We need a conductor from a capacitor's aluminium foil to its aluminium terminal, two per capacitor and so 6,000 a year. It lives in glycol electrolyte at up to 85 °C and carries 3.8 A of ripple; stay below 2.3 A/mm².

Datum: the terminal's flat underside, and the can's axis. The terminal is 14 mm across, centred 15.85 mm from the axis. Two other conductors, together 0.4 mm thick and 10 mm wide, lie between it and yours, and all three are welded in one shot. The foil's turn is at radius 15. The roll's top is 6.6 mm below the datum, and the foil can be reached to 100 mm below that.

Welding is done with the terminal lying beside the roll, so at least 45 mm must be free between the roll and the terminal's centre. Afterwards everything goes into the 6.6 mm gap, between a central peg of radius 5.7 and the can's bore of radius 36.8.

The gap is 6.6 mm high but the weld needs 45 mm of free length, so the conductor must be thin enough to fold. I cut it from 10 x 0.2 mm aluminium ribbon. Its 2 mm² carry 3.8 A at 1.9 A/mm².

Aluminium keeps a second metal out of the electrolyte. It must be capacitor grade, 99.99 % pure, to keep leakage low.

The ribbon lies 90 mm deep along the foil, for the welds. Above the roll it runs in to radius 7.5, out to 31, and back under the terminal to 8.85. That clears the peg by nearly 2 mm and stores 50 mm up to the terminal's centre. The last run lies 0.4 mm below the terminal, leaving room for the other two conductors.

The bends have inside radii of 0.6 mm or more, three times the thickness, and those that wrap round the other conductors are wider. The folding is done after welding, as the cover closes.

The part in build123d (millimetres):

```python
"""Inner tab."""

from build123d import *

SHEET = 2
PAD_T = 0.5
CASE_L = 142
FLOOR_T = 5
SLEEVE_T = 0.4
POST_PITCH = 31.7
POST_PROUD = 5
POST_L = 20
SHANK_D = 14
ROLL_L = 115
TAB_RADII = (15, 24.5, 31)  # a tab in the middle of each third of each foil
TAB_W, TAB_T, TAB_DEEP, TAB_BEND_R = 10, 0.2, 90, 0.6
FOLD_IN, FOLD_OUT, FOLD_GAP = 7.5, 31, 1.6
CAN_X = SHEET + PAD_T + SLEEVE_T
PLATE_X = SHEET + PAD_T + CASE_L
POST_X = PLATE_X + POST_PROUD
POST_Z = POST_X - CAN_X - POST_L
TAB_LEG = POST_Z - FLOOR_T - ROLL_L + TAB_DEEP
layer = 0

radius, under, pack = TAB_RADII[layer], layer * TAB_T, len(TAB_RADII) * TAB_T
inner, outer, top = FOLD_IN + under, FOLD_OUT + under, under - pack
middle, low = -pack - FOLD_GAP - under, top - 2 * (pack + FOLD_GAP)
with BuildPart() as tab:  # the soft leg takes the curve of its turn; drawn flat
    with BuildSketch(Plane.XZ):
        with BuildLine():
            FilletPolyline((radius, -TAB_LEG), (radius, low), (inner, low), (inner, middle), (outer, middle),
                           (outer, top), ((POST_PITCH - SHANK_D) / 2, top),
                           radius=[TAB_BEND_R + wrapped for wrapped in (0, pack - under, pack - under, under, under)])
            offset(amount=TAB_T, side=Side.RIGHT)
        make_face()
    extrude(amount=TAB_W / 2, both=True)

result = tab.part
```
